- Keeps branches and bags off the front of the right tyre of a robot that drives over grass.
- It hangs under a welded pad, 100 x 40 mm, with two M8 threads 64 mm apart. Datum: midway between them, on the pad's underside. The line of the threads runs outward and 12.5 degrees forward.
- The tyre is 500 mm in diameter with its axle level with the datum. Its front is 26 mm behind the datum, and it fills the width from 161 to 427 mm outboard.
- A scanner's beam passes 97 mm below the datum; stay at least 12 mm above it.
- Load: 400 N rearward at the outer end. A harder knock may shift it.
- Yearly need: 30.

The guard reaches past its pad as a cantilever, so it needs depth in two directions. An angle gives that from one sheet with one bend: 5 mm S235, laser cut, 54 mm wide on top and 50 mm deep in front. It is 465 mm long and follows the pad's 12.5 degree line, which carries it forward of the tyre. It covers all but about the last 20 mm of the tyre's width.

400 N at the end, 383 mm from the outer screw, makes 153 N m. Nothing keeps the angle from also bending up or down, so it bends about a slanted axis. Through that screw's hole this leaves a section modulus of about 2,420 mm³, so the stress is near 63 MPa, well below the 235 MPa at which S235 yields.

The front leg ends 50 mm below the pad, well above the scanner's beam. The two rear corners have a 16 mm radius. There are also two spare 9 mm holes in the top and one in the leg.

The part in build123d (millimetres):

```python
"""Right tyre guard.

x leads outward along the line of the pad's threads, y forward and z up. The brief's datum lies at (-50, -32, 5).
"""

import math
from build123d import *

CLEAR = {3: 3.4, 4: 4.5, 5: 5.5, 6: 6.6, 8: 9, 10: 11, 12: 13.5, 16: 17, 20: 21}
PAD_HOLES = 32
GUARD_T = 5
GUARD_WIDE = 54
GUARD_DEEP = 50
GUARD_FROM = -100
GUARD_TO = 365
GUARD_PAD = (-50, 32)
GUARD_HOLES = (55, 299)
GUARD_LEG_HOLE = 342
LEG = (Align.CENTER, Align.MIN)


def bend(base, at, heading, wide, thick, angle=90, r=None):
    """Adds a bend (inside radius r, or else the thickness) to the edge of the sheet on base, and gives the plane of the leg beyond it, y leading outward."""
    r = r or thick
    edge, pivot = base.location * Pos(*at) * Rot(0, 0, heading - 90), Pos(0, 0, thick + r if angle > 0 else -r)
    cut = Plane.XZ * Pos(0, thick / 2) * Face.make_rect(wide, thick)
    add(edge * Solid.revolve(cut, abs(angle), Axis(pivot.position, (math.copysign(1, angle), 0, 0))))
    return Plane(edge * pivot * Rot(angle, 0, 0) * pivot.inverse())


def leg(plane, wide, long, thick, holes=(), d=0):
    """Adds a plain leg with its holes beyond a bend."""
    with BuildSketch(plane) as flat:
        Rectangle(wide, long, align=LEG)
        if holes:
            with Locations(*holes):
                Circle(d / 2, mode=Mode.SUBTRACT)
    extrude(flat.sketch, amount=thick)


def make_left_tyre_guard():
    with BuildPart() as guard:
        with BuildSketch() as top:
            with Locations((GUARD_FROM, 2 * GUARD_T)):
                Rectangle(GUARD_TO - GUARD_FROM, GUARD_WIDE - 2 * GUARD_T, align=Align.MIN)
            fillet(top.vertices().group_by(Axis.Y)[-1], 16)
            with Locations(*[(x, GUARD_PAD[1]) for x in (GUARD_PAD[0] - PAD_HOLES, GUARD_PAD[0] + PAD_HOLES, *GUARD_HOLES)]):
                Circle(CLEAR[8] / 2, mode=Mode.SUBTRACT)
        extrude(amount=GUARD_T)
        long = GUARD_TO - GUARD_FROM
        leg(bend(Plane.XY, (GUARD_FROM + long / 2, 2 * GUARD_T), -90, long, GUARD_T, -90), long, GUARD_DEEP - 2 * GUARD_T, GUARD_T,
            [(GUARD_FROM + long / 2 - GUARD_LEG_HOLE, GUARD_DEEP / 2 - GUARD_T)], CLEAR[8])
    return guard.part


with BuildPart() as guard:
    add(mirror(make_left_tyre_guard(), Plane.XZ, mode=Mode.PRIVATE))

result = guard.part
```
